Joins a small gearmotor to the long tube that drives a roller brush. The two must turn as one rigid shaft, since the tube has no other bearing at this end. Distances are from the gearbox's mounting face.
- Gearbox shaft: 8 mm, ending at 26. Its 3 mm key lies from 8 to 24, with its top 5.2 mm from the axis. A 25 mm pilot stands up 2 mm.
- Motor mount: a plate from 0 to 12, with a 25 mm hole round the shaft. Screw heads stand 4 mm above it, no closer to the axis than 14 mm.
- Tube: aluminium, 20 mm outside and 16 mm inside, starting at 34. A 4 mm hole crosses it 20 mm from its end.
- Torque: 2.4 N m rated, 5 N m peak, at 350 rpm.
- The tube has to slide off the gearbox for repair.
- 300 a year.

One end has to come apart and the other must never move, so they are joined differently.

At the gearbox there is an 8.03 mm bore, 23 mm deep, with a broached keyway. At 5 N m the key pushes with 1,250 N on about 16 × 1.2 mm, or 65 MPa, which 6061-T6 takes. An M4 set screw bears on the key. It sits 19 mm from the mounting face, beyond the mount and its screw heads, where a key can reach it.

At the tube, a 15.8 mm plug goes in by 40 mm, with 0.1 mm a side for epoxy. The joint sees only 0.3 MPa at peak torque. A 4 mm cross pin backs it up. The plug alone doesn't keep the shaft straight, since its play lets it lean by 0.2 mm in 40 mm, or 0.3 degrees. So the epoxy has to set with coupling and tube lying in V-blocks, which line up their 20 mm outsides.

The body is 20 mm across, like the tube, and starts 4 mm from the gearbox, inside the mount's hole. Behind the shaft's seat it is bored out to 12 mm, so the broach runs free.

CAD program (OpenSCAD, mm):

```openscad
// Motor coupling, drawn along z from its gearbox end, which lies 4 mm from the gearbox's mounting face.
// TUBE_X and COUPLING_X count from the middle of the machine, 24 mm behind that face.

$fn = 96;
eps = 0.01;

TUBE_X = [58, 530];
TUBE_PIN = 20;
COUPLING_X = 28;
COUPLING_SET = 15;

TUBE_D = 20;
TUBE_PLUG = 40;
CROSS_PIN = 3.98;
// for the gearbox's 8 mm shaft and its 3 mm DIN 6885 key
COUPLING_BORE = [8.03, 23];
COUPLING_RELIEF = 12;
COUPLING_KEYWAY = [3, 5.4];
COUPLING_L = TUBE_X[0] - COUPLING_X + TUBE_PLUG;
PLUG_D = 15.8;
c = 0.5;

COUPLING = [
    [COUPLING_RELIEF / 2, COUPLING_L],
    [COUPLING_RELIEF / 2, COUPLING_BORE[1]],
    [COUPLING_BORE[0] / 2, COUPLING_BORE[1]],
    [COUPLING_BORE[0] / 2, 0.5],
    [4.5, 0],
    [TUBE_D / 2 - c, 0],
    [TUBE_D / 2, c],
    [TUBE_D / 2, COUPLING_L - TUBE_PLUG],
    [PLUG_D / 2, COUPLING_L - TUBE_PLUG],
    [PLUG_D / 2, COUPLING_L - c],
    [PLUG_D / 2 - c, COUPLING_L]
];

// Round hole from the origin along -z.
module bore(d, depth) {
    translate([0, 0, -depth])
        cylinder(d = d, h = depth + eps);
}

module coupling() {
    difference() {
        rotate_extrude()
            polygon(COUPLING);

        translate([0, -COUPLING_KEYWAY[0] / 2, -eps])
            cube([COUPLING_KEYWAY[1], COUPLING_KEYWAY[0], COUPLING_BORE[1] + 2 * eps]);

        translate([TUBE_D / 2, 0, COUPLING_SET])
            rotate([0, 90, 0])
                bore(4, 8);

        translate([TUBE_D / 2, 0, TUBE_X[0] - COUPLING_X + TUBE_PIN])
            rotate([0, 90, 0])
                bore(CROSS_PIN, TUBE_D);
    }
}

coupling();
```
